- Bottom pivot of a 12 kV drop-out fuse holder. It hangs in a hinge, passes 100 A, lets the fuse tube fold, and is lifted out by a stick hook needing a 25 mm clear eye.
- Datum: hinge axis, holder closed. x points down the tube, y outward, z along the axis.
- Hinge: cheeks from z ±27.5 to ±33.5 with 11.6 mm pockets. Open stops at z 18 to 27.5 on both sides, radius 11 to 20, face 10° above x, met after 160° clockwise. Keepers at the same z, with faces from (−13.7, −9) to (−11, −11.5), hold the closed cams against a fault's recoil.
- Contact leaves: z 17 to 27 on both sides, pressed at (−1.3, −11.8) when closed, free from 60°.
- Tube ferrule: lugs 17 mm apart on a 6 mm pin at (−34, 20). Its pad rests at y = 23.5; it folds 65°. Its catch, 16.4 mm wide, reaches in to y = 13 between x = −23 and −15, where the flipper's hooks hold it.
- Sprung flipper: 16.2 mm wide, on a 6 mm pin on the axis, turning 55°.
- Transit tie: 3.6 mm wide, round the flipper and two posts on the body at y = 24 to 27.6; taken off before use.
- Link tail: 5 mm strand, clamped on the −y side by an M8 bolt.
- Drop onto the stops: 10 kN together, estimated.
- Outdoors; 20,000 a year.

Pivot, cams, stop lobes, flipper slot and lifting eye all meet in one small body that carries both current and a heavy blow. Investment casting in CuAl10 bronze forms them together. Only the pin holes and the M8 thread are machined.

The 11 mm stubs turn in the hinge's pockets with 0.6 mm of play. Inboard of them, 12.2 mm radius cams sit 4.5 mm off the axis. Closed, they reach 11 mm toward the leaves. From 60° only the 8.5 mm hub faces them, so the holder lifts out without dragging on the leaves.

Lobes of 20 mm radius meet the open stops. Each takes 5,000 N on about 9 × 9.2 mm, or 60 MPa. Their outer edges are bevelled to lead them between the cheeks.

A 17 mm slot takes the flipper, and its sloping floor stops it after 55°. At the toggle the body narrows to 16.4 mm to fit between the ferrule's lugs. The eye is 26 × 32 mm inside.

The part in CadQuery (millimetres):

```python
"""Trunnion."""

from math import cos, radians, sin
import cadquery as cq

CHEEK_IN = 27.5
CHEEK_OUT = 33.5
STUB_D = 11
SWING = 160
STOP_WAY = 10
CAM_AT, CAM_R, CAM_HUB, CAM_OUT, BODY_HALF = (-4.5, 0), 12.2, 8.5, CHEEK_IN - 0.3, 13.5
LOBE_R, LOBE_SPAN, LOBE_LEAD = 20, 33, 1.5  # the lobes steady the closing holder between the hinge's cheeks
TOGGLE = (-34, 20)
FOLD = 65
LUG_R = 7.5
LUG_IN = 8.5
PIN_HOLE = 6.1
EYE_AT, EYE_W, EYE_L, EYE_T, KEYHOLE, KEYHOLE_W = (-36.5, -3), 26, 32, 3, (-13, 7), 13
WALL_TOP, WALL_IN, POST = 23.5, 8.5, (-13.5, -10.5, 28)
CLAMP_WAY = 240
CLAMP_FACE = 21
SEAT_HALF = 11
TAIL_THREAD = 8
FLIPPER_HUB = 7.5
FLIP = 55


def polar(r, angle, start=(0, 0)):
    return start[0] + r * cos(radians(angle)), start[1] + r * sin(radians(angle))


def prism(corners, start, end):
    return cq.Workplane("XY", origin=(0, 0, start)).polyline(corners).close().extrude(end - start)


LIP, LEDGE = (polar(run, 180 - FLIP, polar(FLIPPER_HUB, 270 - FLIP)) for run in (-25, 20))
TRUNNION_POCKET = [LIP, (30, 30), (-24, 30), (-24, LEDGE[1]), LEDGE]  # for the flipper; its floor is the anvil
FLIPPER_GRIP = 2 * CHEEK_OUT + 1

seat, shoulder, flank = polar(CLAMP_FACE, CLAMP_WAY), polar(LUG_R, 180 + FOLD, TOGGLE), STOP_WAY + SWING

body = prism(
    [(-49, 9), (-30, -12), polar(SEAT_HALF, CLAMP_WAY - 90, seat), polar(SEAT_HALF, CLAMP_WAY + 90, seat), (12, -4), (9, 9), (POST[1], 13),
     (POST[1], POST[2]), (POST[0], POST[2]), (POST[0], WALL_TOP), (TOGGLE[0], WALL_TOP), polar(6, 90 + FOLD, shoulder)],
    0, BODY_HALF,
)
body = (
    body
    .edges("|Z").edges(cq.selectors.BoxSelector((5, -5, -1), (13, 10, BODY_HALF + 1))).fillet(8)
    .edges(cq.selectors.NearestToPointSelector((POST[1], 13, BODY_HALF / 2))).fillet(3)
    .edges("|Z").edges(">Y").fillet(1)
)
body = body.union(cq.Workplane("XY").center(*TOGGLE).circle(LUG_R - 0.5).extrude(BODY_HALF))

# lifting eye for the stick
eye = cq.Workplane("XY").center(*EYE_AT)
body = (
    body
    .union(eye.slot2D(EYE_L + 2 * EYE_T, EYE_W + 2 * EYE_T, 90).extrude(BODY_HALF))
    .cut(cq.Workplane("XY").center(*EYE_AT).slot2D(EYE_L, EYE_W, 90).extrude(BODY_HALF))
)

# room for the ferrule's lug, whose edge stops the fold
lug_room = (
    cq.Workplane("XY")
    .circle(LUG_R + 0.3)
    .extrude(BODY_HALF)
    .union(cq.Workplane("XY").box(2 * LUG_R + 0.6, 20, BODY_HALF, centered=(True, False, False)))
    .union(
        cq.Workplane("XY")
        .box(2 * LUG_R, 20, BODY_HALF, centered=(True, False, False))
        .rotate((0, 0, 0), (0, 0, 1), FOLD)
    )
    .translate((TOGGLE[0], TOGGLE[1], LUG_IN - 0.3))
)
pocket = (
    prism(TRUNNION_POCKET, 0, WALL_IN)
    .edges(cq.selectors.NearestToPointSelector((-24, LEDGE[1], WALL_IN / 2)))
    .fillet(1)
)
keyhole = prism(
    [(-60, KEYHOLE[0]), (EYE_AT[0], KEYHOLE[0]), (EYE_AT[0], KEYHOLE[1]), (-60, KEYHOLE[1])], 0, KEYHOLE_W / 2
)
body = body.cut(lug_room).cut(pocket).cut(keyhole)

# the lobe's flank meets the hinge's stop
cam_plane = cq.Workplane("XY", origin=(0, 0, BODY_HALF))
cam = (
    cam_plane.circle(LOBE_R).extrude(CAM_OUT - BODY_HALF)
    .faces(">Z").edges().chamfer(LOBE_LEAD)
    .intersect(prism([(0, 0), polar(30, flank), polar(30, flank + LOBE_SPAN)], BODY_HALF, CAM_OUT))
    .union(
        cq.Workplane("XY", origin=(CAM_AT[0], CAM_AT[1], BODY_HALF)).circle(CAM_R).extrude(CAM_OUT - BODY_HALF)
    )
    .intersect(prism([(0, 0), polar(30, flank), (-30, -30), (30, -20)], BODY_HALF, CAM_OUT))
    .union(cq.Workplane("XY", origin=(0, 0, BODY_HALF)).circle(CAM_HUB).extrude(CAM_OUT - BODY_HALF))
)
stub = cq.Workplane("XY", origin=(0, 0, BODY_HALF)).circle(STUB_D / 2).extrude(FLIPPER_GRIP / 2 - BODY_HALF)

trunnion = body.union(cam).union(stub).mirror("XY", union=True)

pins = cq.Workplane("XY").pushPoints([(0, 0), TOGGLE]).circle(PIN_HOLE / 2).extrude(100, both=True)
tail = (
    cq.Workplane("YZ", origin=(4, 0, 0))
    .circle(TAIL_THREAD / 2)
    .extrude(CLAMP_FACE - 4)
    .rotate((0, 0, 0), (0, 0, 1), CLAMP_WAY)
)

result = trunnion.cut(pins).cut(tail)
```
